This is the last tilting link of a small robot's wrist. The origin is where the tilt axis x crosses the tool axis y; y points to the tool.

It swings ±120° between two prongs whose inner faces are at x = ±30. The fork is free to 70 behind the origin.

- At x = −21: the tilt gear's output, 31 across, with eight M3 threads on a 25 circle. The gear's fixed nose, 43 across, reaches to about x = −24.5.
- At x = 21 to 28: a support bearing, 37 outside. Leads 4 mm thick leave through it.
- In the prong on the bearing's side: a 3 mm hole for the zeroing pin, at y = 23, z = 0 when the wrist is straight.
- At y = 33: the tool drive's flange, 57 across, with a 52 spigot 1.5 high and six M3 screws on a 44 circle.
- That drive's motor, 28 mm square, runs back to y = −46.5. A cover for its tail attaches at y = −27.

Tilt torque peaks at 12 N m and the tool weighs 3 kg. 200 a year.

Two drives cross here in a space 60 wide. A sand casting in A356 gives the hollow cross with one core; milling from four sides gives the seats.

The body is 56 wide, so 2 mm stays free to each prong. A 58 barrel lies on the tilt axis, and a round head of 57 matches the tool drive. A 31 × 34 tube runs right through for the 28 mm motor.

The gear's eight screws can only be reached from the far side, so a 33 mm bore runs across from the bearing seat to a web 3.5 thick, where their heads bear. At 12 N m each screw carries 12/(8 × 0.0125) = 120 N. The same bore later lets the motor's leads out.

The bearing's outer ring is pressed in. M3 threads in the rear face, 42 apart, take the tail cover. A 3 mm reamed hole beside the bearing serves to set the zero position.

The part in FreeCAD (millimetres):

```python
"""Tilting housing."""

import math
import FreeCAD as App
import Part
from FreeCAD import Vector

DRAFT = 1.5
LEAD_IN = 0.5
PRESS = 0.01
PITCH = {3: 0.5}
CLEAR = {3: 3.4}
MIDDLE = [(0, 0)]


def polar(r, angle):
    return r * math.cos(math.radians(angle)), r * math.sin(math.radians(angle))


def circle(d, count, start=0):
    return [polar(d / 2, start + 360 * k / count) for k in range(count)]


def row(count, pitch, middle=0):
    return [middle + pitch * (k - (count - 1) / 2) for k in range(count)]


def grid(us, vs):
    return [(u, v) for u in us for v in vs]


REDUCER_14 = dict(nose=43, length=24, out=31, out_holes=circle(25, 8, 22.5))
REDUCER_11 = dict(d=50, holes=circle(44, 6, 30))
SPIGOT = 2  # depth to which a reducer is centred in its link
BEARING_5 = (25, 37, 7)
REDUCER_5_X = -45
ZERO_5 = [(23, 0)]
TILT_X, TILT_Y, TILT_HEAD_D, TILT_BARREL_D = 28, (-27, 33), 57, 58
TILT_BODY, TILT_ROOM = (46, 50, 9), (31, 34, 3)
TAIL_SCREWS = grid([0], row(2, 42))


def spot(axis, w, u=0, v=0):
    return {"X": Vector(w, u, v), "Y": Vector(u, w, v)}[axis]


def facing(way, w, u=0, v=0):
    """A place at w along an axis, whose own z points that way ("+X", "-Y", ...)."""
    axis = way[1]
    x_dir = spot(axis, 0, 1)
    z_dir = spot(axis, int(way[0] + "1"))
    return App.Placement(spot(axis, w, u, v), App.Rotation(x_dir, z_dir.cross(x_dir), z_dir))


def bore(axis, d, a, b, at=MIDDLE):
    solids = []
    for u, v in at:
        solid = Part.makeCylinder(d / 2, abs(b - a))
        solid.Placement = facing("+" + axis, min(a, b), u, v)
        solids.append(solid)
    return solids


def cone(axis, da, db, a, b):
    solid = Part.makeCone(da / 2, db / 2, abs(b - a))
    solid.Placement = facing("+-"[b < a] + axis, a)
    return solid


def boss(axis, d, a, b, draft=DRAFT):
    """A round boss, d across at its root a, with draft toward b."""
    return cone(axis, d, d - 2 * abs(b - a) * math.tan(math.radians(draft)), a, b)


def seat(axis, d, face, floor):
    """A fitted bore with its lead-in."""
    lead_in = cone(axis, d + 2 * LEAD_IN, d, face, face + math.copysign(LEAD_IN, floor - face))
    return bore(axis, d, face, floor) + [lead_in]


def tapped(axis, m, face, end, at=MIDDLE):
    """A blind thread, drilled two pitches deeper."""
    drilled = end + math.copysign(2 * PITCH[m], end - face)
    return bore(axis, m, face, end, at) + bore(axis, m - PITCH[m], face, drilled, at)


def reamed(axis, d, face, end, at):
    """A blind H7 hole, drilled a millimetre deeper."""
    drilled = end + math.copysign(1, end - face)
    return bore(axis, d, face, end, at) + bore(axis, d - 0.2, face, drilled, at)


def prism(points, a, b, r):
    """An outline in x and z extruded from a to b along y, its outermost corners rounded."""
    corners = [Vector(x, a, z) for x, z in points]
    solid = Part.Face(Part.makePolygon(corners + corners[:1])).extrude(Vector(0, b - a, 0))
    side = max(x for x, z in points)
    edges = [e for e in solid.Edges
             if e.BoundBox.YLength > 1 and abs(e.CenterOfMass.x) > side - 0.01]
    return solid.makeFillet(r, edges)


def oblong(w, h):
    return [(-w / 2, -h / 2), (w / 2, -h / 2), (w / 2, h / 2), (-w / 2, h / 2)]


def ridged(w, h):
    """An oblong whose top and bottom fall away from a parting line in their middle."""
    low = h / 2 - w / 2 * math.tan(math.radians(DRAFT))
    return [(0, -h / 2), (w / 2, -low), (w / 2, low),
            (0, h / 2), (-w / 2, low), (-w / 2, -low)]


def tilt_skin():
    """A barrel on the tilt axis, crossed by the motor's square tube and the round head on the tool axis."""
    w, h, r = TILT_BODY
    skin = prism(ridged(w, h), TILT_Y[0], 5, r)
    for side in (-1, 1):
        skin = skin.fuse(boss("X", TILT_BARREL_D, 0, side * TILT_X))
    skin = skin.fuse(cone("Y", TILT_HEAD_D - 6, TILT_HEAD_D, 0, TILT_Y[1]))
    limits = Part.makeBox(2 * TILT_X, TILT_Y[1] - TILT_Y[0], 2 * TILT_BARREL_D,
                          Vector(-TILT_X, TILT_Y[0], -TILT_BARREL_D))
    return skin.common(limits).removeSplitter()


output = REDUCER_5_X + REDUCER_14["length"]
room_w, room_h, room_r = TILT_ROOM

cuts = [prism(oblong(room_w, room_h), TILT_Y[0], TILT_Y[1], room_r)]
cuts += bore("X", REDUCER_14["nose"] + 2, -TILT_X, output - SPIGOT)
cuts += seat("X", REDUCER_14["out"], output - SPIGOT, output)
cuts += bore("X", CLEAR[3], output, 0, REDUCER_14["out_holes"])
cuts += bore("X", BEARING_5[1] - 4, output + 3.5, TILT_X)  # the way in for the reducer's screws, and their seat
cuts += seat("X", BEARING_5[1] - PRESS, TILT_X, TILT_X - BEARING_5[2])
cuts += seat("Y", REDUCER_11["d"] + 2, TILT_Y[1], TILT_Y[1] - SPIGOT)
cuts += tapped("Y", 3, TILT_Y[1], TILT_Y[1] - 10, REDUCER_11["holes"])
cuts += tapped("Y", 3, TILT_Y[0], TILT_Y[0] + 7, TAIL_SCREWS)
cuts += reamed("X", 3, TILT_X, TILT_X - 4, ZERO_5)

housing = tilt_skin()
for tool in cuts:
    housing = housing.cut(tool)

result = housing.removeSplitter()
Part.show(result)
```
